The legs of a survey drone are two springy hoops of 16 mm tube that pass under its flat belly. Each hoop is held at two places, and there we need something soft between tube, belly and clamp.

The tube's axis runs 11 mm below the belly and is straight at this place. The clamp will be shaped round your part and is 12 mm wide along the tube. On landing the hoop flexes, so the tube must be able to rock a little without wearing. A hard touchdown puts up to 0.5 kN on each place. In flight the part should also damp the legs' vibration, at 30 to 50 Hz. The hoop's ends are open until the skids go on. Expect mud, sun and frost. The yearly number is 800.

Rocking, damping and weather together call for rubber, and EPDM stands sun and frost. It is pressed in a simple mould.

The section is a D: a flat back, 22 mm wide, lies against the belly, and a half-round of 11 mm radius about the tube's axis fills the clamp. The flat keeps the bush from turning, so the tube rocks by shearing rubber instead of rubbing. The bush is as long as the clamp is wide, 12 mm.

The bore is 15.4 mm, so it grips the 16 mm tube and can't rattle. On the tube that leaves 3 mm of rubber at the thinnest place. A hard touchdown presses it with 500 N / (16 × 12 mm) = 2.6 MPa, which is high for rubber but lasts only a moment. I leave the ring unsplit, since it can be slid on from the hoop's open end.

CAD program (CadQuery, mm):

```python
"""Hoop bush."""

import cadquery as cq

LEG_D = 16
HOOP_DROP = 11
SADDLE_T = 12
BUSH_SQUEEZE = 0.3


def bush_outline():
    """A D about the hoop's axis, with its back against the belly on y = 0."""
    return (
        cq.Workplane("XY")
        .moveTo(-HOOP_DROP, -HOOP_DROP)
        .lineTo(-HOOP_DROP, 0)
        .lineTo(HOOP_DROP, 0)
        .lineTo(HOOP_DROP, -HOOP_DROP)
        .threePointArc((0, -2 * HOOP_DROP), (-HOOP_DROP, -HOOP_DROP))
        .close()
    )


bush = (
    bush_outline()
    .moveTo(0, -HOOP_DROP)
    .circle(LEG_D / 2 - BUSH_SQUEEZE)
    .extrude(SADDLE_T)
)

result = bush
```
